- Closes the free end of an induction motor, clamps its stator and holds the rotor's outer bearing.
- Datum: motor axis, with z from the gearbox's front face, mm.
- Stator: 85 across with four flats at 78; its end face lies at z 62, and the gearbox's cup holds its other end up to z 37.
- Windings: 72 across, out to z 76; keep earthed metal 2 mm away.
- Bearing: 22 x 7, from z 73 to 80, with a wave washer 1.6 high behind it, which pushes with 89 N.
- Two M4 tie screws at radius 52.4, at 132° and 312°, with heads near z 60.
- Rotor air gap: 0.3 a side.
- A lift arm passes 46 from the axis on the 180° side.
- Dry, dusty, warm from the motor; 50,000 a year.

With an air gap of only 0.3 mm, the bearing must be true to the stator. The stator seat and the bearing seat are therefore cut in one set-up, in an A380 die casting.

The seat is 6 mm deep, and eight internal ribs back the stator's rim. These ribs and the side walls stay about 2.4 mm from the windings. Two ears at the mouth take the tie screws. Each is cored from below and stiffened by two gussets, so that the clamping force reaches the shell without a thick lump of metal.

Flats 85 mm apart keep the cap 42.5 mm from the axis on the lift arm's side, inside the 46 allowed. A round dish 2.7 mm deep in the end face leaves 2.2 mm behind the bearing's bore; without it the metal there would be 4.9 mm thick.

The model, in FreeCAD:

```python
"""Motor cap."""

import FreeCAD as App
import Part
from FreeCAD import Vector
import math

WALL = 2.3
DRAFT_OUT = 1.2
DRAFT_IN = 2.5
STATOR_D = 85
SEAT_FLATS = 79
STACK_TO = 62
CAP_MOUTH, BAND_TOP, CAP_TOP, CAP_FACE = 56, 64, 84, 86.5
BAND_D, BAND_FLATS, CAP_D, CAP_FLATS, FACE_D, FACE_FLATS = 92, 85, 88.5, 81.5, 85, 72
DISH_D, DISH_FLOOR_D, DISH_DEPTH = 43, 36, 2.7
TIE_R = 52.4
TIE_ANGLES = (132, 312)
TIE_SEAT = 60.2
SEAT_RIB_ANGLES = [a + b for a in (45, 135, 225, 315) for b in (-12, 12)]
SEAT_RIB_REACH = 4.5                    # in from the stator's rim: the earthed ribs keep as far from the end turns as the flats do
B608 = (8, 22, 7, 12.5)
CAP_BEARING_Z = 73
WAVE_HEIGHT = 1.6
Z = Vector(0, 0, 1)
tan = lambda degrees: math.tan(math.radians(degrees))


def polar(r, angle, about=(0, 0)):
    return about[0] + r * math.cos(math.radians(angle)), about[1] + r * math.sin(math.radians(angle))


def polygon(points):
    """An upright face through (radius, z) points; a third number rounds that corner."""
    corners = [Vector(p[0], 0, p[1]) for p in points]
    edges, ends = [], []
    for i, p in enumerate(points):
        c = corners[i]
        if len(p) > 2 and p[2]:
            u = (corners[i - 1] - c).normalize()
            v = (corners[(i + 1) % len(corners)] - c).normalize()
            half = u.getAngle(v) / 2
            reach = p[2] / math.tan(half)
            middle = c + (u + v).normalize() * (p[2] / math.sin(half) - p[2])
            start, end = c + u * reach, c + v * reach
            edges.append(Part.Arc(start, middle, end).toShape())
            ends.append((start, end))
        else:
            edges.append(None)
            ends.append((c, c))
    outline = []
    for i, edge in enumerate(edges):
        if edge:
            outline.append(edge)
        outline.append(Part.LineSegment(ends[i][1], ends[(i + 1) % len(ends)][0]).toShape())
    return Part.Face(Part.Wire(outline))


def turned(profile, at=(0, 0)):
    """Revolves (radius, z) points about the upright axis through at."""
    solid = polygon(profile).revolve(Vector(0, 0, 0), Z, 360)
    return solid.translated(Vector(at[0], at[1], 0))


def post(at, d, root, top, draft=DRAFT_IN, blend=0):
    """A drafted round boss or core pin, d across at its top, blended into the face it stands on."""
    foot, sunk = d / 2 + abs(top - root) * tan(draft), root - math.copysign(0.3, top - root)
    skirt = [(foot, root, blend), (foot + blend + 0.1, root), (foot + blend + 0.1, sunk), (0, sunk)] if blend else [(foot, root), (0, root)]
    return turned([(0, top), (d / 2, top), *skirt], at)


def bore(at, d, mouth, floor, lead=0.4):
    """A flat-bottomed hole with a lead-in."""
    way = math.copysign(1, floor - mouth)
    return turned([(0, mouth), (d / 2 + lead, mouth), (d / 2, mouth + way * lead), (d / 2, floor), (0, floor)], at)


def flatted(d, flats, z0, z1, angle):
    """A circle with two flats, raised from z0 to z1 and narrowing by the draft angle."""
    t = (z1 - z0) * tan(angle)
    cone = Part.makeCone(d / 2, d / 2 - t, z1 - z0, Vector(0, 0, z0))
    section = Part.makePolygon([
        Vector(-flats / 2, -d, z0),
        Vector(flats / 2, -d, z0),
        Vector(flats / 2 - t, -d, z1),
        Vector(-flats / 2 + t, -d, z1),
        Vector(-flats / 2, -d, z0),
    ])
    return cone.common(Part.Face(section).extrude(Vector(0, 2 * d, 0)))


def rounded_outline(d, flats, corner, z):
    """A circle with two flats and rounded corners."""
    r, f = d / 2, flats / 2
    cx = f - corner
    cy = math.sqrt((r - corner)**2 - cx**2)
    a = math.degrees(math.atan2(cy, cx))
    mx, my = polar(corner, a / 2, (cx, cy))
    qx, qy = polar(r, a)
    p = lambda x, y: Vector(x, y, z)
    curves = [
        Part.LineSegment(p(f, -cy), p(f, cy)),
        Part.Arc(p(f, cy), p(mx, my), p(qx, qy)),
        Part.Arc(p(qx, qy), p(0, r), p(-qx, qy)),
        Part.Arc(p(-qx, qy), p(-mx, my), p(-f, cy)),
        Part.LineSegment(p(-f, cy), p(-f, -cy)),
        Part.Arc(p(-f, -cy), p(-mx, -my), p(-qx, -qy)),
        Part.Arc(p(-qx, -qy), p(0, -r), p(qx, -qy)),
        Part.Arc(p(qx, -qy), p(mx, -my), p(f, -cy)),
    ]
    return Part.Wire([c.toShape() for c in curves])


def rounded(d, flats, corner, z0, z1, angle, edge):
    """A drafted block on a rounded outline, with its top edge filleted."""
    t = (z1 - z0) * tan(angle)
    solid = Part.makeLoft([
        rounded_outline(d, flats, corner, z0),
        rounded_outline(d - 2 * t, flats - 2 * t, corner - t, z1),
    ], True, True)
    return solid.makeFillet(edge, [e for e in solid.Edges if e.CenterOfMass.z > z1 - 0.01])


def oblong(at, length, width, z0, z1, draft, angle=0):
    """A rectangular block from z0 to z1, up or down, narrowing by the draft angle."""
    h = abs(z1 - z0)
    t = h * tan(draft)
    x, y = length / 2, width / 2
    block = Part.makeWedge(-x, 0, -y, -y + t, -x + t, x, h, y, y - t, x - t)
    upright = App.Rotation(Vector(1, 0, 0), 90 if z1 > z0 else -90)
    block.Placement = App.Placement(Vector(at[0], at[1], z0), App.Rotation(Z, angle) * upright)
    return block


def ear_outline(r, spread, root_r, z):
    """A teardrop round a tie screw, whose flanks open by spread and end on a circle about the motor's axis."""
    x, y = TIE_R + r * math.sin(math.radians(spread)), r * math.cos(math.radians(spread))
    ahead = x * math.cos(math.radians(spread)) - y * math.sin(math.radians(spread))
    foot = polar(ahead - math.sqrt(max(ahead**2 - x * x - y * y + root_r**2, 0)), 180 - spread, (x, y))
    a, b = Vector(x, -y, z), Vector(x, y, z)
    c, d = Vector(foot[0], foot[1], z), Vector(foot[0], -foot[1], z)
    return Part.Wire([
        Part.Arc(a, Vector(TIE_R + r, 0, z), b).toShape(),
        Part.LineSegment(b, c).toShape(),
        Part.LineSegment(c, d).toShape(),
        Part.LineSegment(d, a).toShape(),
    ])


def seat_ribs(z0, z1):
    """Ribs on whose ends the stator's corners rest."""
    return [
        oblong(polar(STATOR_D / 2, a), 2 * SEAT_RIB_REACH, 2 + 2 * abs(z1 - z0) * tan(1.5), z0, z1, 1.5, a)
        for a in SEAT_RIB_ANGLES
    ]


CAP_FLOOR = CAP_BEARING_Z + B608[2] + WAVE_HEIGHT


def cap_casting():
    motor_room = flatted(STATOR_D - 0.5, SEAT_FLATS - 0.5, CAP_MOUTH, STACK_TO - 0.3, DRAFT_IN)
    motor_room = motor_room.fuse(flatted(STATOR_D - 1.2, SEAT_FLATS - 1.6, STACK_TO - 0.3, CAP_TOP - 2, 1.8))
    motor_room = motor_room.fuse(flatted(FACE_D - 5, FACE_FLATS - 4, CAP_TOP - 2, CAP_FACE - WALL, 20))
    motor_room = motor_room.cut(turned([(0, CAP_FLOOR), (DISH_FLOOR_D / 2 + 1, CAP_FLOOR), (DISH_D / 2 + 1.5, CAP_FACE - WALL), (0, CAP_FACE - WALL)]))
    for rib in seat_ribs(CAP_TOP + 1, STACK_TO - 0.3):
        motor_room = motor_room.cut(rib)
    motor_room = motor_room.cut(post((0, 0), B608[1] + 6, CAP_FLOOR, CAP_BEARING_Z, blend=1))
    motor_room = motor_room.fuse(post((0, 0), B608[1] - 1.4, CAP_BEARING_Z, CAP_FLOOR - 0.3, 3)).removeSplitter()

    slope = turned([(CAP_D / 2 - 2, BAND_TOP - 1), (CAP_D / 2 + 4.5, BAND_TOP - 1), (CAP_D / 2 - 2, BAND_TOP + 9)])
    gussets = [oblong((CAP_D / 2, y), 10, 3.2, BAND_TOP - 1, BAND_TOP + 8, 2).common(slope) for y in (-6.8, 6.8)]

    casting = rounded(CAP_D, CAP_FLATS, 4, BAND_TOP, CAP_TOP, DRAFT_OUT, 0.6)
    casting = casting.fuse(rounded(FACE_D, FACE_FLATS, 3, CAP_TOP, CAP_FACE, 8, 1))
    casting = casting.fuse(flatted(BAND_D, BAND_FLATS, CAP_MOUTH, BAND_TOP, 2))
    ear = Part.makeLoft([
        ear_outline(6.8, 42, BAND_D / 2 - 1.5, CAP_MOUTH),
        ear_outline(6.8 - (BAND_TOP - CAP_MOUTH) * tan(2), 42, BAND_D / 2 - 1.5, BAND_TOP),
    ], True, True)
    for a in TIE_ANGLES:
        for piece in [ear] + gussets:
            casting = casting.fuse(piece.rotated(Vector(0, 0, 0), Z, a))
    casting = casting.removeSplitter()
    floor = CAP_FACE - DISH_DEPTH
    casting = casting.cut(turned([(0, floor), (DISH_FLOOR_D / 2, floor, 3), (DISH_D / 2, CAP_FACE, 3), (DISH_D / 2 + 3, CAP_FACE), (DISH_D / 2 + 3, CAP_FACE + 1), (0, CAP_FACE + 1)]))
    casting = casting.cut(motor_room)
    for a in TIE_ANGLES:
        casting = casting.cut(turned([(0, CAP_MOUTH), (2.25, CAP_MOUTH), (2.5, TIE_SEAT), (4.5, TIE_SEAT), (4.75, BAND_TOP), (0, BAND_TOP)], polar(TIE_R, a)))
        for side in (8.5, -8.5):    # cores the ear out from its underside
            casting = casting.cut(post(polar(BAND_D / 2 + 0.5, a + side), 3.8, CAP_MOUTH, BAND_TOP - WALL, 3))
    return casting.removeSplitter()


def make_motor_cap():
    depth = STACK_TO - CAP_MOUTH
    seat = Part.makeCylinder(STATOR_D / 2, depth, Vector(0, 0, CAP_MOUTH))
    seat = seat.common(Part.makeBox(SEAT_FLATS, 2 * STATOR_D, depth, Vector(-SEAT_FLATS / 2, -STATOR_D, CAP_MOUTH)))
    cap = cap_casting().cut(seat)
    cap = cap.cut(bore((0, 0), B608[1], CAP_BEARING_Z, CAP_FLOOR, 0.5))
    return cap.removeSplitter()


result = make_motor_cap()
Part.show(result)
```
